A round remote control for a toy-like household robot needs its visible front plate, through which ten rubber keys are pressed. Sizes are in mm from the plate's centre; depths are below its front.
- The bowl has a 65.3 seat at depth 1.6, with a 63.4 bore inside it. A rib 1.2 wide at +x reaches in to radius 31.8 and must set the plate's angle.
- Keys, 9 across, at (10, 0), (-12.5, 0), (-1.2, ±11), (5.5, ±23.2), (-8.5, ±22.2) and (-19.5, ±16). They must not stick.
- The key mat's web starts at depth 1.9.
- The circuit board's front lies at depth 5.4. Three 2.2 thread-forming screws come through bowl and board at (-23.5, 0) and (18.5, ±14), with tips at depth 1.7. They hold the whole remote together.
- No screw or sink mark may show in front.
- 30,000 a year.

The plate has to look clean in front and hold three screws behind, so it is moulded in ABS against a flat cavity with a fine spark-eroded texture, with the bosses in the core.

It is a disc of 65 mm, which leaves 0.15 mm all round in the seat, and 1.6 mm thick to lie on the ledge with its front at the datum. The key holes are 9.5 mm, 0.25 mm clear of each key; the narrowest web between two holes is still 3.1 mm. A notch 1.5 mm wide in the edge takes the bowl's rib, so the plate fits at one angle only.

Three bosses, 4.8 mm across at the tip, reach back to the board and clamp it. Their 1.75 mm holes run to 1 mm below the front, 0.7 mm past the screws' tips. That alone doesn't core out enough: at the foot the bosses' walls are 1.6 mm thick, as thick as the plate, where about 1 mm is the most that keeps sink out of sight. Walls of 1 mm would make a boss only 3.75 mm across, 1.7 times the screw, which could split. So a groove 0.5 mm deep and 1 mm wide runs round the foot of each boss. The largest ball that fits inside the foot is then 1.66 mm across, 4% more than the plate's thickness; without the groove it would be 1.87 mm, 17% more, and three sink marks could be expected in front. The cavity's texture hides the faint trace that 4% can leave, where a polish would show it. The screws reach 3.7 mm into the bosses, but their points take up 1.8 mm of that, so the full thread bites over only 1.9 mm. With ABS at 20 MPa in shear, that holds about π × 2.2 × 1.9 × 20 = 260 N a screw, 2.6 times a hard pull of 100 N by hand, even if one screw takes it all. The weak spot is tightening: the full thread is less than one screw diameter long, where two are usual, and strips easily, so the screwdriver's torque must be set by trial on the first mouldings. The groove leaves 1.1 mm of plate round each boss, with (1.1 / 1.6)² = 47% of the full plate's strength in bending, so these mouldings must also stand the pull of 100 N on one screw.

CAD program (build123d, mm):

```python
"""Keypad face."""

import math
from build123d import *

SIDES = (-1, 1)
DRAFT = 1.0
FACE_D = 65
KEY_D = 9
KEYS = [(10, 0), (-12.5, 0), *((u, s * v) for s in SIDES for u, v in ((-1.2, 11), (5.5, 23.2), (-8.5, 22.2), (-19.5, 16)))]
KEYPAD_SCREWS = [(-23.5, 0), (18.5, -14), (18.5, 14)]
KEYPAD_BACK = -5.4
SMALL_PILOT = 1.75
SMALL_BOSS = 4.8
GROOVE_D, GROOVE = 6.95, 0.5  # round the foot of each boss, against sink marks in front: outer diameter and depth


def slope(angle):
    return math.tan(math.radians(angle))


def peg(at, d, z0, z1, draft=0.0):
    """A round boss or core pin from its root at z0 to its tip at z1, d across at the tip."""
    base = Plane((*at, z0), x_dir=(1, 0, 0), z_dir=(0, 0, z1 - z0))
    return Solid.make_cone(d / 2 + abs(z1 - z0) * slope(draft), d / 2, abs(z1 - z0), base) if draft else Solid.make_cylinder(d / 2, abs(z1 - z0), base)


with BuildPart() as part:
    with BuildSketch():
        Circle(FACE_D / 2)
        with Locations(*KEYS):
            Circle(KEY_D / 2 + 0.25, mode=Mode.SUBTRACT)
        with Locations((FACE_D / 2, 0)):
            Rectangle(5, 1.5, mode=Mode.SUBTRACT)
    extrude(amount=-1.6)
    add([peg(at, GROOVE_D, -2, GROOVE - 1.6, DRAFT) for at in KEYPAD_SCREWS], mode=Mode.SUBTRACT)
    add([peg(at, SMALL_BOSS, -1, KEYPAD_BACK, DRAFT) for at in KEYPAD_SCREWS])
    add([peg(at, SMALL_PILOT, KEYPAD_BACK - 1, -1) for at in KEYPAD_SCREWS], mode=Mode.SUBTRACT)

result = part.part
```
